This is the neck and headstock, in one piece, of a six-string electric guitar. Datum: the nut's front face on the centre line of the fingerboard's glue face, with distances toward the body, in mm.
- Fingerboard glued on top: 6 thick, 44.5 wide at 0 and 58 at 477.5, where the neck ends. Behind the datum sits a nut 5 long.
- Body pocket from 399 on; its floor is 25.5 below the glue face. Four 4 mm wood screws come up through it at 414 and 462, 16 either side.
- Truss rod, 440 × 6 × 9, from 428 to 12 behind the datum. Its 7 mm nut takes a 4 mm hex key from the headstock.
- A plastic cover, 2 thick, hides the rod's nut. Three 2.2 mm screws hold it to the headstock's face. Measured along that face from the back of the string nut, two are at 5, 10.7 either side, and one is at 40 on the centre line.
- Six worm-gear tuners: 6 mm posts 28 long, plates 34 × 15, two screws 25 apart.
- The strings pull 460 N and must press down in the nut.
- The hand slides along the back all day.
- 300 a year, in 30 to 70% humidity.

The strings bend this part for its whole life, so it is maple, varnished against damp and sweat. It is routed from one billet in three set-ups: top, tilted headstock, back. The tuner holes are then drilled from both sides.

The headstock leans back 12°, which presses the strings into the nut. It is 18 mm thick, with two slots 17 mm wide. Each tuner post crosses its slot and enters the centre web by 2.7 mm, so it is held at both ends. Ramps lead the strings down into the slots.

The truss rod lies in a channel 6.2 × 9 mm, flush under the fingerboard. At its nut the channel widens to a pocket 8 mm wide and 10 mm deep, long enough for the key's short leg. The back is an oval, 15 mm deep under the glue face near the nut and slightly deeper toward the body. It flares smoothly out of the shaft toward heel and headstock, so a ball cutter can follow it. The hand would meet square corners on heel and headstock, so the heel's lower corners are rounded to 3 mm and the headstock's back edges to 1 mm, which keeps clear of the tuner plates. The heel's rounding starts at 407, 8 mm inside the pocket, because the body's own treble corner is rounded there and leaves the heel's corner bare. It starts with a square step, at most 3 × (√2 − 1) = 1.2 mm high, which is sanded to a gentle slope before varnishing. The cutter still leaves a 21° crease along each side, which steepens to about 65° in the flares, a 34° ridge under the heel 382 mm from the datum, and a 15° ridge across the back of the headstock 13 mm behind the datum. The hand would meet these too, so they are sanded to a radius of at least 3 mm before varnishing. At 3 mm that takes off at most 3 × (1/cos 32.5° − 1) = 0.6 mm. Two pin holes locate the fingerboard during gluing.

The part in FreeCAD (millimetres):

```python
"""Neck.

The brief's datum lies at (0, 648, 9.5) here. x points to the treble side, y from the body toward the headstock,
and z out of the fingerboard's glue face.
"""

import math

import FreeCAD as App
import Part
from FreeCAD import Vector

SCALE = 648
NECK_PILOT = (2.8, 22)
TUNER_PILOT = (1.6, 6)
COVER_PILOT = (1.4, 7)
POCKET_DEPTH = 16
NECK_SCREWS = [(x, y) for x in (-16, 16) for y in (186, 234)]
NECK_TOP = 9.5
NUT_W, END_W, BOARD_END, END_R = 44.5, 58, 170.5, 4.5
NUT_T = 5
BOARD_PINS = [(-12, 630), (12, 198)]
BOARD_PIN_HOLE = 2.05
BOARD_PIN_SUNK = 3.5
BACK_DEPTH, BACK_TAPER, BACK_AXIS, FLARE_R = 15, 0.005, 3, 38  # oval back that flares into heel and head
SHAFT_FROM, SHAFT_TO, FLARE_L = 292, 641, 44
HEEL_R, HEEL_R_FROM, HEAD_BACK_R = 3, 241, 1  # edges rounded for the hand; the heel's from where the body's treble corner bares it
HEAD_ANGLE, HEAD_T = 12, 18
HEAD_Y = SCALE + NUT_T
HEAD = App.Placement(Vector(0, HEAD_Y, NECK_TOP), App.Rotation(Vector(1, 0, 0), -HEAD_ANGLE))
HEAD_FLARE, SIDE_X, SIDE_Y, SIDE_L, SIDE_ANGLE = 3, 34.2, 24, 149, 2.5
HEAD_CROWN = [(27, 176, 35), (8.5, 188.3, 10), (0, 183.8, 6.5)]
SLOT_W, SLOT_IN, SLOT_FROM, SLOT_TO = 17, 16.8, 21, 111.5  # from the side, and along it
RAMP_W, RAMP_START, RAMP_ANGLE = 16, -2, 38
POST_FIRST, POST_PITCH, POST_D, POST_L, TUNER_SCREW = 30.5, 35, 6, 28, 12.5
POST_HOLE = (POST_D + 0.3, POST_L + 0.5)
COVER_SCREWS = [(-10.7, 5), (10.7, 5), (0, 40)]
ROD_W = 6
ROD_H = 9
ROD_FROM = 220
BAR_L = 425
CHANNEL_W, ACCESS_W, ACCESS_L, ACCESS_DEPTH = ROD_W + 0.2, 8, 41, 10  # room for the rod, its nut and the key's short leg


def half_width(y):
    return (NUT_W + (END_W - NUT_W) * max(SCALE - y, 0) / (SCALE - BOARD_END)) / 2


def back_oval(y):
    """Half width and depth of the oval that shapes the back of the neck."""
    heel, head = (max(s, 0) ** 2 / (2 * FLARE_R) for s in (SHAFT_FROM - y, y - SHAFT_TO))
    return half_width(y) + 1 + heel + 2.5 * head, BACK_AXIS + BACK_DEPTH + BACK_TAPER * (SHAFT_TO - y) + heel + head


def side(s):
    """Foot of the headstock's treble (1) or bass (-1) side, with y along that side."""
    return App.Placement(Vector(s * SIDE_X, SIDE_Y, 0), App.Rotation(Vector(0, 0, 1), -s * SIDE_ANGLE))


def ramp(s):
    """Where a slot's string ramp leaves the headstock's face, with y down the ramp."""
    start = App.Placement(Vector(-s * SLOT_IN, RAMP_START, 0), App.Rotation(Vector(1, 0, 0), -RAMP_ANGLE))
    return HEAD * side(s) * start


# on the headstock's sides, with z pointing out of the wood
TUNERS = [
    HEAD * side(s) * App.Placement(
        Vector(0, POST_FIRST + k * POST_PITCH, -HEAD_T / 2), App.Rotation(Vector(0, 1, 0), 90 * s)
    )
    for s in (-1, 1) for k in range(3)
]


def rounded(corners):
    """Face with the given corners (x, y, radius)"""
    points = [Vector(x, y, 0) for x, y, r in corners]
    bends = []
    for i, p in enumerate(points):
        r = corners[i][2]
        u = (points[i - 1] - p).normalize()
        v = (points[(i + 1) % len(points)] - p).normalize()
        half = u.getAngle(v) / 2
        leg = r / math.tan(half)
        middle = p + (u + v).normalize() * (r / math.sin(half) - r) if r else p
        bends.append((p + u * leg, middle, p + v * leg))
    edges = []
    for i, (start, middle, end) in enumerate(bends):
        edges.append(Part.LineSegment(bends[i - 1][2], start).toShape())
        if corners[i][2]:
            edges.append(Part.Arc(start, middle, end).toShape())
    return Part.Face(Part.Wire(edges))


def mirrored(half):
    return half + [(-x, y, r) for x, y, r in reversed(half) if x]


def pilot(place, points, d, depth):
    """Drills that go down from the given points of a place"""
    down = place.Rotation.multVec(Vector(0, 0, -1))
    return [Part.makeCylinder(d / 2, depth, place.multVec(Vector(x, y, 0)), down) for x, y in points]


def slot(place, start, end, width, height):
    """Round-ended slot along a place's y, with the centres of its ends at start and end"""
    r = width / 2
    outline = Part.Wire([
        Part.LineSegment(Vector(r, start, 0), Vector(r, end, 0)).toShape(),
        Part.Arc(Vector(r, end, 0), Vector(0, end + r, 0), Vector(-r, end, 0)).toShape(),
        Part.LineSegment(Vector(-r, end, 0), Vector(-r, start, 0)).toShape(),
        Part.Arc(Vector(-r, start, 0), Vector(0, start - r, 0), Vector(r, start, 0)).toShape(),
    ])
    solid = Part.Face(outline).extrude(Vector(0, 0, height))
    solid.Placement = place
    return solid


def neck_plan():
    return rounded(mirrored([(END_W / 2, BOARD_END, END_R), (NUT_W / 2, SCALE, 0), (NUT_W / 2, HEAD_Y, 0)]))


def head_plan():
    tip = side(1).multVec(Vector(0, SIDE_L, 0))
    return rounded(mirrored([
        (NUT_W / 2, 0, 0), (NUT_W / 2, HEAD_FLARE + 10, 22), (SIDE_X, SIDE_Y, 1.5), (tip.x, tip.y, 1.5), *HEAD_CROWN
    ]))


def head_slot(s):
    middle = App.Placement(Vector(-s * SLOT_IN, 0, 0), App.Rotation())
    return slot(HEAD * side(s) * middle, SLOT_FROM, SLOT_TO, SLOT_W, -HEAD_T)


def string_ramp(s):
    across = App.Placement(Vector(0, 0, 0), App.Rotation(Vector(1, 0, 0), -90))
    return slot(ramp(s) * across, -1.5 * RAMP_W, -RAMP_W / 2, RAMP_W, 30)


def rod_pockets():
    """The truss rod's channel and the room for its nut"""
    top = App.Placement(Vector(0, 0, NECK_TOP), App.Rotation())
    channel = slot(top, ROD_FROM, ROD_FROM + BAR_L, CHANNEL_W, -ROD_H)
    access_from = ROD_FROM + BAR_L
    access = rounded(mirrored([(ACCESS_W / 2, access_from, 2.2), (ACCESS_W / 2, access_from + ACCESS_L, 2.2)]))
    access = access.extrude(Vector(0, 0, -ACCESS_DEPTH))
    access.Placement = top
    return channel, access


first, last = SHAFT_FROM - FLARE_L, SHAFT_TO + FLARE_L
ovals = []
for k in range(73):
    y = first + (last - first) * k / 72
    a, b = back_oval(y)
    center = Vector(0, y, NECK_TOP + BACK_AXIS)
    ellipse = Part.Ellipse(center + Vector(a, 0, 0), center + Vector(0, 0, b), center)
    ovals.append(Part.Wire([ellipse.toShape()]))
oval = Part.makeLoft(ovals, True, False, False, 8)  # solid, smooth, open, up to degree 8
waste = Part.makeBox(80, last - first, 34, Vector(-40, first, NECK_TOP + 1 - 34)).cut(oval)

neck = neck_plan().extrude(Vector(0, 0, -NECK_TOP - POCKET_DEPTH))
neck.translate(Vector(0, 0, NECK_TOP))
# round the heel's lower corners, only where the hand can reach them
reach = Part.makeBox(80, SHAFT_FROM - HEEL_R_FROM, 34, Vector(-40, HEEL_R_FROM, NECK_TOP + 1 - 34))
heel = neck.common(reach)
heel = heel.makeFillet(HEEL_R, [
    e for e in heel.Edges if e.CenterOfMass.z < -POCKET_DEPTH + 0.01 and abs(e.CenterOfMass.x) > 1
])
neck = neck.cut(reach).fuse(heel).removeSplitter()

# the headstock's back edges are rounded while it lies flat; its front end vanishes in the neck
head = head_plan().extrude(Vector(0, 0, -HEAD_T))
head = head.makeFillet(HEAD_BACK_R, [
    e for e in head.Edges if e.CenterOfMass.z < -HEAD_T + 0.01 and e.CenterOfMass.y > 0.01
])
head.Placement = HEAD
neck = neck.fuse(head).removeSplitter()
neck = neck.cut(waste)  # the creases and ridges that this leaves are sanded to a radius of at least 3 before varnishing
for s in (-1, 1):
    neck = neck.cut(head_slot(s))
for s in (-1, 1):
    neck = neck.cut(string_ramp(s))
for pocket in rod_pockets():
    neck = neck.cut(pocket)

drills = pilot(App.Placement(Vector(0, 0, NECK_TOP), App.Rotation()), BOARD_PINS, BOARD_PIN_HOLE, BOARD_PIN_SUNK)
screw_d, screw_depth = NECK_PILOT
drills += [Part.makeCylinder(screw_d / 2, screw_depth, Vector(x, y, -POCKET_DEPTH)) for x, y in NECK_SCREWS]
for t in TUNERS:
    drills += pilot(t, [(0, 0)], *POST_HOLE)
    drills += pilot(t, [(0, -TUNER_SCREW), (0, TUNER_SCREW)], *TUNER_PILOT)
drills += pilot(HEAD, COVER_SCREWS, *COVER_PILOT)
for drill in drills:
    neck = neck.cut(drill)

result = neck.removeSplitter()
Part.show(result)
```
